This is the insulation under the roof of a drone's medical cargo box. Heights are below the box's top; lengths start at the mouth end of the lining.
- It is bonded to ribs whose lower edges lie at 11 mm.
- The side linings stand 194 mm apart, and it closes the space between them.
- The far end lining is at 364 mm. The closed lid's foam plug reaches 1 mm in from the mouth.
- At the middle of the mouth, a latch turns about an axis at 22 mm. Its cam reaches 17.5 mm from that axis, and its screw reaches in to 8.2 mm. A keeper 40 mm wide stands there too.
- Heat: no more than 7 W at a difference of 20 °C.
- 40 a year.

A flat layer with one cut-out is laser work in foam sheet. At 10 mm and 0.04 W/m K, its 0.07 m² passes 0.04 / 0.010 × 0.07 × 20 = 5.6 W. The still air between the ribs above helps a little more.

The sheet is 364 x 194 mm. It fills the width between the sides, and the lid's plug squeezes it by 1 mm, which shuts the joint at the mouth.

The latch needs a notch in the middle of that edge, 41 mm wide and 11 mm deep. This clears the cam by 3 mm where it turns to the side, and the end of its screw by 2.8 mm. The notch's corners are rounded to 3 mm.

The model, in build123d:

```python
"""Roof liner. The origin is in the middle of its underside, 21 mm below the box's top and 182 mm from the mouth end, which faces -X."""

from build123d import *

BOX_X = 196
BOX_Y = 110
BOX_WALL = 3
BOX_MOUTH = -183
LINER_T = 10
LID_SKIN = 2
LINER_FROM = BOX_MOUTH + BOX_WALL
LINER_TO = BOX_X - LID_SKIN - LINER_T
LINER_L = LINER_TO - LINER_FROM
CAM_ROOM = 11
LATCH_RAMP = (1.5, 3, 40)  # rise, run and width
CUT = Mode.SUBTRACT
wide = 2 * (BOX_Y - BOX_WALL - LINER_T)
notch = True

with BuildPart() as part:
    with BuildSketch():
        RectangleRounded(LINER_L, wide, 1)
        if notch:
            with Locations((-LINER_L / 2, 0)):
                RectangleRounded(2 * CAM_ROOM, LATCH_RAMP[2] + 1, 3, mode=CUT)
    extrude(amount=LINER_T)

result = part.part
```
